Four thermoelectric modules, each 40 × 40 × 4 mm, lie in a row at 60 mm pitch between a heat sink's flat base, 253 × 114 mm, and a cold plate 48 mm wide. A like sink and row of modules lie on the plate's other face. Separate foam pieces close the space between the two sinks along both long sides and, beside the plate, at both ends. This part places the modules during assembly, insulates the gap between sink and plate, and shuts the ends of that gap, to help keep damp room air from the cold faces, where dew would form. Each module has two leads, 16 mm to either side of its centre, all leaving on the same long side. The clamping force belongs to the modules, so the part must give way to the 4 mm gap; 4,000 are needed a year.

Whatever fills this gap must insulate, keep out vapour and yield under the clamp. Closed-cell foam does all three, and a steel-rule die cuts it in one stroke.

I take 6 mm foam. The modules hold the gap at 4 mm, so it is squeezed by a third and seals against the cold plate without carrying much of the clamping force.

The strip is 252 × 52 mm, 1 mm shorter than the sink and 2 mm wider than the cold plate on each side. Four 40 mm square pockets at 60 mm pitch hold the modules in place while the stack is closed, with 20 mm of foam between them. On one long side each pocket opens in a 35 mm notch, which passes both leads without pinching them. The notches leave the modules' edges open on that side, so there the separate foam seal between the sinks must keep the room air out. An adhesive face fixes the strip to the sink.

The part in build123d (millimetres):

```python
"""Foam surround. Its pockets place the modules and open to one side for their leads"""

from build123d import *

MODULE = 40
MODULE_LEAD = 16
MODULE_Z = (-90, -30, 30, 90)
BASE_H = 253
FOAM_T = 6
ON = (Align.CENTER, Align.CENTER, Align.MIN)
CUT = Mode.SUBTRACT


def pad(w, h, r, thickness):
    with BuildPart() as part:
        with BuildSketch():
            RectangleRounded(w, h, r)
        extrude(amount=thickness)
    return part.part


with BuildPart() as part:
    add(pad(BASE_H - 1, MODULE + 12, 1, FOAM_T))
    with Locations(*[(z, 0) for z in MODULE_Z]):
        Box(MODULE, MODULE, FOAM_T, align=ON, mode=CUT)
        Box(2 * MODULE_LEAD + 3, MODULE, FOAM_T, align=(Align.CENTER, Align.MAX, Align.MIN), mode=CUT)

result = part.part
```
